Design the soft tip of a robot finger. It grips, and passes touch on to a sensor underneath. Ten a year, all alike.

From the last joint's axis, along the finger: the metal link, 16 wide and 14 thick, ends at 10 mm. A 9 mm round stub goes on to 13 mm. On its end sits the sensor, 8 mm across and 2 thick, which reads force, vibration and temperature. Its leads leave sideways, toward the back of the finger. The finger may end no further out than 21 mm, and neighbouring fingers are 24 mm apart. A fingertip presses with up to 3 N. The pad must touch an object before the metal does.

Grip and a soft path to the sensor both ask for rubber, and silicone stays soft and moulds easily. Ten a year justify one simple two-part mould that parts at the pad's rim.

The pad is a cap, 17.5 mm square at the rim with corners of 2 mm radius, so it stands 1.75 mm proud of the link on the gripping side. A round rim of that width would fail when the finger is rolled more than 14° about its length: the link's square corners lie 10.6 mm from the middle, 1.9 mm outside such a rim, and would touch first. The square covers them, and stays at least 0.7 mm proud of the link at any roll. Next to another finger's pad, 6.5 mm stays free. It tapers by 4°, which also frees it from the mould, and ends at 19 mm in a round nose of 12 mm radius, a ball just wide enough to leave the rim's corners whole.

A 9.05 mm socket, 5 mm deep, takes stub and sensor and is bonded on. It leaves 4 mm of silicone over the sensor's middle and 3.3 mm over its edge. A slit from the socket to the back lets the leads out; it narrows from 2.2 mm at the rim to 1.5 mm at its floor.

CAD program (CadQuery, mm):

```python
"""Finger pad. The last joint's axis is at z = 0; the finger points along -z, and its back looks to +x."""

import cadquery as cq

BOND_GAP = 0.05
BODY, STUB, SENSOR = 10, (9, 13), (8, 2)
PAD, CORNER, TAPER, END, NOSE, SLIT = 17.5, 2, 4, 19, 12, 2.2

# Looks along the finger, from the end of its body
DOWN = cq.Plane(origin=(0, 0, -BODY), xDir=(1, 0, 0), normal=(0, 0, -1))


def pad_socket():
    """The room for stub and sensor, with a slit for the sensor's leads."""
    depth = STUB[1] + SENSOR[1] - BODY
    reach = PAD / 2 + 1
    room = cq.Workplane(DOWN).circle((STUB[0] + BOND_GAP) / 2).extrude(depth)
    slit = cq.Workplane(DOWN).moveTo(reach / 2, 0).rect(reach, SLIT).extrude(depth, taper=TAPER)
    return room.union(slit)


# Square, to cover the link's corners; it runs on past the end, and a ball rounds it off there
pad = (
    cq.Workplane(DOWN)
    .placeSketch(cq.Sketch().rect(PAD, PAD).vertices().fillet(CORNER))
    .extrude(END - BODY + 1, taper=TAPER)
    .intersect(cq.Workplane("XY", origin=(0, 0, NOSE - END)).sphere(NOSE))
    .cut(pad_socket())
)

result = pad
```
